A hook serves as the robot's right hand. Between elbow and hook runs a two-part forearm cover that also carries the hook, and this is its front part.

Positions are from the elbow axis, which runs fore and aft, at mid-depth; "in" is toward the body.
- Elbow bracket: front face 17.55 mm forward, a 5 mm hole on the axis, screw heads 1.6 mm high on a 14 mm circle, and two M2 threaded holes 10.5 mm down, 5 mm to each side. The cover's rear part is screwed to the bracket's rear face.
- The upper arm lies inside the bracket, and the elbow swings 80° each way.
- The hook's root has a 2 mm front wall, 13.5 mm forward. Screws come through it from the rear part at 6 mm in, 31 mm down, and at 5 mm out, 44 mm down.
- The hook's mouth opens upward, 4 to 10 mm in and 68 mm down. A bag's handle must reach it.
- The hook carries 100 g, 88 mm below the elbow, with the forearm anywhere from hanging to level. The arm also hits the table in falls.
- 5,000 a year.

The hook hangs from this cover, so the two screws do the main work. Two 4.4 mm bosses end at the hook's front wall, and the screws from behind clamp that wall against them. With the forearm level, 1 N acts about 50 mm beyond the bosses. They are 17 mm apart, so each sees about 3 N. Falls are worse, and they decide for PC-ABS with 2 mm walls.

At the elbow a 4.7 mm peg enters the bracket's centre hole, and two 3 mm rests bear on its face, round the threaded holes. The rear part's screws in the bracket keep the cover from turning about the peg. Down to 18 mm below the axis, only peg, rests and a plate remain. The plate's inner face is 19.5 mm forward at its edges and 21 mm in the middle. It passes at least 1.5 mm over the screw heads and leaves the upper arm free to swing.

The lower edge slants. On the outside it reaches 76 mm down and protects the wrist. On the inside it ends about 31 mm down, well above the hook's mouth.

The part leaves its mould straight forward, without slides.

CAD program (build123d, mm):

```python
"""Front guard right."""

import math
from functools import cache
from build123d import *

WALL = 2
DRAFT = 2.5  # degrees, where the mould's halves shut along the slanted edge; the opening at the elbow has 1
PIN_DRAFT = 0.6  # degrees, on bosses, wells and ribs
BOSS_D, PILOT_D = 4.4, 1.6  # for 2 mm thread-forming screws
LEAD_IN = 0.3
OVER_DISCS = 32
DISC_FACE = OVER_DISCS / 2
SHEET = 1.5
YOKE_INSIDE = 32.1
YOKE_CENTRE_D = 5
YOKE_TAPS = [(5, 10.5), (-5, 10.5)]  # the bracket's threaded holes, to each side of the elbow axis and down from it; the rests bear round them
YOKE_FACE = YOKE_INSIDE / 2 + SHEET
COVER_GAP = YOKE_FACE + 2  # the plate passes over the bracket's screw heads
PEG_D, PEG_CORE, REST_D = YOKE_CENTRE_D - 0.3, 2.3, 3  # the peg enters the bracket's centre hole, and the rests bear on its face
GUARD_RIM = [(6.7, 15.1), (17.2, -15.6), (16, -85), (-17.5, -50), (-19.3, -14.6), (-9, 14.7)]
GUARD_CORNERS = [(6, -20.9, 14.1), (16.2, -20.9, -15.6), (-18.3, -20.9, -14.7), (-8.3, -20.9, 13.7), (-16.6, -19, -49.5), (15.3, -13, -83),
                 (4.5, -23, 11.5), (-7, -23, 11.2), (-16, -23, -21), (4.3, -23, -21), (6.5, -18.3, -70)]
GUARD_HEM, GUARD_FORK = [(-24, -22.6), (20, -80)], -18
GUARD_SCREWS = [(-6, -31), (5, -44)]
WRIST_Y = -13.5


def box(u, v, width, height):
    return [(u + a * width / 2, v + b * height / 2) for a, b in ((-1, -1), (1, -1), (1, 1), (-1, 1))]


def spot(axis, u, v, height):
    return Vector({"x": (height, u, v), "y": (u, height, v), "z": (u, v, height)}[axis])


def sides(points):
    return list(zip(points, [*points[1:], points[0]]))


def lean(height, angle=DRAFT):
    return abs(height) * math.tan(math.radians(angle))


def inset(outline, by):
    """The outline with its sides moved inward, all alike or each by its own amount."""
    turn = math.copysign(1, sum(a[0] * b[1] - a[1] * b[0] for a, b in sides(outline)))
    lines = []
    for (a, b), step in zip(sides(outline), by if isinstance(by, list) else [by] * len(outline)):
        nu, nv = turn * (a[1] - b[1]) / math.dist(a, b), turn * (b[0] - a[0]) / math.dist(a, b)
        lines.append((nu, nv, nu * a[0] + nv * a[1] + step))
    return [((c * e - f * b) / (a * e - d * b), (a * f - d * c) / (a * e - d * b)) for (a, b, c), (d, e, f) in zip([lines[-1], *lines], lines)]


def ring(outline, axis, height, by=0):
    return [spot(axis, u, v, height) for u, v in inset(outline, by)]


def closed(polygons):
    return Solid(Shell([Face(Wire.make_polygon(corners)) for corners in polygons]))


def tower(outline, axis, levels):
    """A flat-sided body through one outline at several levels (height, inset)."""
    rings = [ring(outline, axis, *level) for level in levels]
    return closed([rings[0], rings[-1], *([a, b, d, c] for low, high in zip(rings, rings[1:]) for (a, b), (c, d) in zip(sides(low), sides(high)))])


def prism(outline, axis, start, end, draft=DRAFT, true_at=None):
    """A drafted extrusion that narrows from start to end."""
    lead = 0 if true_at is None else lean(true_at - start, draft)
    return tower(outline, axis, [(start, -lead), (end, lean(end - start, draft) - lead)])


def facets(corners, wall=0, mouth=None):
    """The convex body over these corners. With wall: the room in it, which runs out through the face that looks toward mouth."""
    hull = ConvexPolyhedron(corners, mode=Mode.PRIVATE).solid()
    if not wall and not mouth:
        return hull
    planes = [(face.normal_at(), face.center()) for face in hull.faces()]
    planes = [(n, at + n * (1 if mouth and n.dot(Vector(mouth).normalized()) > 0.999 else -wall)) for n, at in planes]
    polygons = []
    for n, at in planes:
        polygon = [Plane(at, z_dir=n).from_local_coords(corner) for corner in box(0, 0, 400, 400)]
        for m, on in planes:
            gaps = [(p - on).dot(m) for p in polygon]
            if polygon and max(gaps) > 1e-7:
                kept = []
                for (p, q), (a, b) in zip(sides(polygon), sides(gaps)):
                    kept += [p] * (a <= 0) + ([p + (q - p) * (a / (a - b))] if a * b < 0 else [])
                polygon = kept
        polygon = [p for p, q in sides(polygon) if (p - q).length > 1e-5] if polygon else []
        polygons += [polygon] * (len(polygon) > 2)
    return closed(polygons)


def pin(axis, at, start, end, d, draft=0):
    """A round pin of diameter d at start, which widens toward end by the draft."""
    foot, tip = spot(axis, *at, start), spot(axis, *at, end)
    plane, length = Plane(foot, z_dir=tip - foot), abs(end - start)
    return Solid.make_cone(d / 2, d / 2 + lean(length, draft), length, plane) if draft else Solid.make_cylinder(d / 2, length, plane)


def lead_in(axis, at, mouth, inward, d, size=LEAD_IN):
    """The chamfer at the mouth of a hole of diameter d."""
    return pin(axis, at, mouth + math.copysign(size + 0.2, inward), mouth, d - 0.4, 45)


def pilot(axis, at, mouth, floor, d=PILOT_D):
    return pin(axis, at, floor, mouth, d - 2 * lean(floor - mouth, PIN_DRAFT), PIN_DRAFT) + lead_in(axis, at, mouth, floor - mouth, d)


def cut(*solids):
    add(list(solids), mode=Mode.SUBTRACT)


def grow(within, *solids):
    """Adds bosses or ribs, as far as they lie within the given body."""
    add([piece for solid in solids for piece in (solid & within).solids()])


def bosses(skin, spots, tip, end, axis="y", left=WALL, pilot_d=PILOT_D):
    """Screw bosses from their tips to the wall, cored to just under the skin."""
    for at in spots:
        reach = sorted((hit.dot(spot(axis, 0, 0, 1)) for hit, _ in skin.find_intersection_points(Axis(spot(axis, *at, tip), spot(axis, 0, 0, end - tip)))), key=lambda h: abs(h - end))[0]
        stem = pin(axis, at, tip, end, BOSS_D, PIN_DRAFT)
        add((stem & skin).solids())
        cut(pilot(axis, at, tip, reach - math.copysign(left, end - tip), pilot_d))


def peg(skin, at, way, clamp_seat=None):
    """Enters the bracket's centre hole and places the cover; cored from behind. clamp_seat is not used here."""
    tip = way * (DISC_FACE + 0.5)
    grow(skin, pin("y", at, tip, way * 30, PEG_D, PIN_DRAFT))
    cut(pilot("y", at, clamp_seat, tip + 1.2) if clamp_seat else pin("y", at, way * 20.8, tip, PEG_CORE, PIN_DRAFT))


def guard_body(wall=0):
    return facets([*ring(GUARD_RIM, "y", 0), *GUARD_CORNERS], wall, wall and (0, 1, 0))


@cache
def guard_skin():
    inner, outer = GUARD_HEM
    return guard_body() - prism([inner, outer, (outer[0], -110), (inner[0], -110)], "y", -30, 1, true_at=-COVER_GAP)


@cache
def guard_shell():
    with BuildPart() as part:
        add(guard_skin())
        cut(guard_body(WALL), prism(box(0, GUARD_FORK + 20, 60, 40), "y", 1, -COVER_GAP, 1, true_at=-COVER_GAP))
    return part.part


GUARD_TAPS = [(across, -along) for across, along in YOKE_TAPS]


def make_front_guard_left():
    with BuildPart() as part:
        add(guard_shell())
        bosses(guard_skin(), GUARD_SCREWS, WRIST_Y, -30)
        grow(guard_skin(), *(pin("y", at, -YOKE_FACE, -30, REST_D, PIN_DRAFT) for at in GUARD_TAPS))
        peg(guard_skin(), (0, 0), -1)
    return part.part


piece = make_front_guard_left()
plane = Plane.YZ

result = mirror(piece, about=plane, mode=Mode.PRIVATE)
```
